On top of an actuator stands a post that a light spring hooks onto. The post's place is over the motor, where nothing can be screwed in, so a bracket has to reach it from the housing in front.

All distances are rearward from the mounting face, on or about the centreline. The housing's flat top ends at 46 and has two tapped M4 holes at 29, 19.05 mm apart, 8.5 deep. Behind it the motor's top lies 0.15 mm lower. The post comes at 65; it has a 7.2 mm foot and an M4 x 0.5 stud 5 mm long that must not touch the motor. The motor's leads come up at 74.8. A cable clip of the machine takes an M3 screw at 25.2.

The spring pulls with 10 N, 22.3 mm above the post's foot, from any side. Air is at 40 °C, indoors. Quantity 1,000 a year.

A flat plate does it. Mine is 47 x 31 x 5, from station 22 to 69, which leaves 4 mm or more to the leads.

The stud sets the thickness: 5 mm uses all of its thread without letting it through to the motor. Strength asks for far less. The spring's moment, 10 N at about 25 mm above the plate's middle, gives some 2 MPa in the 31 x 5 section.

Two plain 4.5 holes take the M4 screws at 29. Their heads lie on top, and 12 mm screws reach 7 into the housing. The post's M4 x 0.5 and the M3 for the clip go right through, each with a small countersink so that the thread starts cleanly and the post's foot sits flat. The corners have a radius of 5.

It is milled from flat 6061-T6 bar, turned over and faced to thickness, then anodised black.

The part in build123d (millimetres):

```python
"""Top plate."""

from build123d import *

PLATE_HOLE_X, PLATE_HOLE_PITCH = 29, 19.05
PLATE_X, PLATE_L, PLATE_W, PLATE_T, PLATE_R = 22, 47, 31, 5, 5
PLATE_SPARE_X, POST_X = 25.2, 65
POST_STUD_D = 4


def plate_holes():
    """From the plate's front edge: the two screw holes, the spare M3 and the post's M4."""
    return [(PLATE_HOLE_X - PLATE_X, i * PLATE_HOLE_PITCH / 2) for i in (1, -1)], (PLATE_SPARE_X - PLATE_X, 0), (POST_X - PLATE_X, 0)


screws, spare, post = plate_holes()
with BuildPart() as plate:
    with BuildSketch():
        RectangleRounded(PLATE_L, PLATE_W, PLATE_R, align=(Align.MIN, Align.CENTER))
    extrude(amount=PLATE_T)
    with Locations([(*at, PLATE_T) for at in screws]):
        Hole(4.5 / 2)
    for at, d in ((spare, 3), (post, POST_STUD_D)):
        with Locations((*at, PLATE_T)):
            CounterSinkHole(d / 2, d / 2 + 0.2, counter_sink_angle=90)

result = plate.part
```
